- Lid for a small box on top of a robot's mapping module. The box holds a satellite aerial that must see the sky through the lid.
- Datum: the box's middle, at its top edge; y to the rear.
- The box is 66 x 88 mm outside, with 5 mm corners. Its room is 60 mm wide from y = -24 to 31, with 4 mm corners; behind that it runs on, 44 mm wide, to y = 40.
- The aerial, 25 x 25 mm, is centred at y = -7 and ends 5 mm below the edge.
- Three posts carry the box, at (0, -30.5) and (±28, 38). Their M3 threads start 17 mm below the edge, and their screws come down through lid and box.
- Branches and door frames will brush over it; nothing should catch.
- Rain, sun, and water to 1 m.
- 100 a year.

Metal would blind the aerial, and 100 a year don't repay a mould, so the lid is printed in nylon powder.

Its outline follows the box, 66 x 88 mm. It is 6 mm high, with a 4.5 mm radius round the top edge, so that branches slide off. Over the aerial it is hollowed to a 2.5 mm roof, thin for the signal and still firm.

A skirt reaches 2 mm down into the wide part of the box's room, with 0.3 mm play to its walls. It centres the lid while the joint is bonded and gives the sealant a step to fill. At the rear, where the room runs on 44 mm wide, no wall faces the skirt: there the sealant must go on the flat rim round the room, between it and the screws. The rim is 4 mm wide there at its narrowest, and 3 mm along the box's sides.

Three 3.4 mm holes take the screws to the posts. Their heads stand in 6.2 mm wells on 2 mm of solid nylon, and stay below the surface even where the rounded edge cuts into the rear wells.

The part in CadQuery (millimetres):

```python
"""Head cap, the box's lid. Here the box's middle lies at y = 77; z = 0 is its top edge."""

import cadquery as cq

THREADS = {3: (0.5, 2.5, 3.4), 4: (0.7, 3.3, 4.5), 5: (0.8, 4.2, 5.5), 6: (1, 5, 6.6)}
M3_CLEAR = THREADS[3][2]
M3_WELL = 6.2
MODULE_W = 66
POSTS = [(0, 46.5), (-28, 115), (28, 115)]
HEAD = (MODULE_W, 88, 5, 0, 77)
HEAD_SEAM_Z = 164
HEAD_TOP_Z = 170


def prism(w, h, r, x, y, start, end):
    """A block about (x, y) with rounded upright edges."""
    return (
        cq.Workplane("XY", origin=(x, y, start))
        .rect(w, h)
        .extrude(end - start)
        .edges("|Z")
        .fillet(r)
    )


def span(x0, x1, y0, y1, r, start, end):
    return prism(x1 - x0, y1 - y0, r, (x0 + x1) / 2, (y0 + y1) / 2, start, end)


HEAD_SEAT_Z = 166

height = HEAD_TOP_Z - HEAD_SEAM_Z
cap = (
    prism(*HEAD, 0, height)
    .faces(">Z")
    .edges()
    .fillet(4.5)
    .union(span(-29.7, 29.7, 53.3, 107.7, 4, -2, 0))
    .cut(span(-28, 28, 55, 106, 3, -2, height - 2.5))
)
cap = (
    cap.copyWorkplane(cq.Workplane("XY", origin=(0, 0, height)))
    .pushPoints(POSTS)
    .cboreHole(M3_CLEAR, M3_WELL, HEAD_TOP_Z - HEAD_SEAT_Z)
)

result = cap
```
